- Passes a servo's torque to a turning plate whose axis may lie 1 mm off the servo's, with ±1.2 mm of scatter in height. No side load may reach the servo.
- Heights from the tips of the driving dogs, z = 0.
- Below: an aluminium hub 40 mm across with two dogs in line, 7.93 wide, split by a 10.1 mm bore. Screw heads lie 5.7 below the tips.
- Above: an aluminium plate, underside at z = 6.2, 4.76 thick, with a slot 8.00 wide and 50 long with round ends. A cover closes it at z = 10.9.
- Torque: 10.6 Nm at stall, both ways, slow. Lost motion under about 0.25° either way.
- Greased, enclosed. 50 a year.

This is the middle piece of an Oldham coupling: a slot below, a tongue above, square to each other, so it slides both ways and passes on torque, and sideways only its own friction. That still misses the brief's "no side load": with a coefficient of 0.1 the two slides together put about 10.5 N on the servo for each Nm, or 110 N at stall. To spare the servo at the full 10.6 Nm, the hub must run in two bearings of its own, held by the servo's mount, which take this load and its tilt; the servo is screwed down last, so that it settles on their axis. Until then its torque must be limited so that the load stays within what its maker allows on the shaft. Both neighbours are aluminium, and brass slides on it with grease without seizing. C360 also cuts cleanly.

The blank is turned to 40 mm, as wide as the hub, because play and pressure both fall with length. Slot and tongue are then milled in two set-ups. The slot is 8.00 wide on the 7.93 dogs, and the tongue 7.93 in the 8.00 slot. Each pair gives 0.07 / 40, or 0.1° either way, 0.2° together.

The slot is 4 mm deep and the body 8.9 high, which leaves 1.26 mm under the plate for the height scatter. The 4.7 mm tongue then enters the plate by 3.4. At stall its outer ends press with about 14 MPa, or 24 MPa when the hub sits 1.2 mm low and only 2.2 mm enters. Greased brass bears both at this slow pace. Lead-ins of 0.5 mm help it drop in.

The model, in FreeCAD:

```python
"""Drive cross. Floats, greased, between the hub's dogs below and the plate's slot above. Here z = 0 is its underside, 4 mm below the dogs' tips."""

import math
import FreeCAD as App
import Part
from FreeCAD import Vector

LEAD_IN = 0.5
SPACER_D = 40
CROSS_H = 8.9
CROSS_SLOT = 4
CROSS_TONGUE = 4.7
DOG_SLOT = 8
DOG_PLAY = 0.07
DOG_W = DOG_SLOT - DOG_PLAY  # dogs and slots are each finished to 0.02, and stay bare


def bar(points):
    """A bar along y, from a polygon in XZ."""
    corners = [Vector(x, -SPACER_D, z) for x, z in points]
    face = Part.Face(Part.makePolygon([*corners, corners[0]]))
    return face.extrude(Vector(0, 2 * SPACER_D, 0))


def about_z(half):
    return [*half, *[(-x, z) for x, z in reversed(half)]]


def dog_bar(width, root, tip, flare):
    """A tongue, whose tip narrows by flare, or a slot, whose mouth widens."""
    return bar(about_z([(width / 2, root), (width / 2, tip - math.copysign(flare, tip - root)), (width / 2 + flare, tip)]))


def cut_dog(blank, root, tip):
    """Leaves a tongue along y on a round blank."""
    stock = bar(about_z([(SPACER_D, root), (SPACER_D, tip)]))
    return blank.cut(stock.cut(dog_bar(DOG_W, root, tip, -LEAD_IN)))


cross = Part.makeCylinder(SPACER_D / 2, CROSS_H + CROSS_TONGUE)
cross = cross.makeChamfer(LEAD_IN, [e for e in cross.Edges if isinstance(e.Curve, Part.Circle)])
cross = cut_dog(cross, CROSS_H, CROSS_H + CROSS_TONGUE)
slot = dog_bar(DOG_SLOT, CROSS_SLOT, 0, LEAD_IN)
slot.rotate(Vector(0, 0, 0), Vector(0, 0, 1), 90)
cross = cross.cut(slot)

result = cross.removeSplitter()
Part.show(result)
```
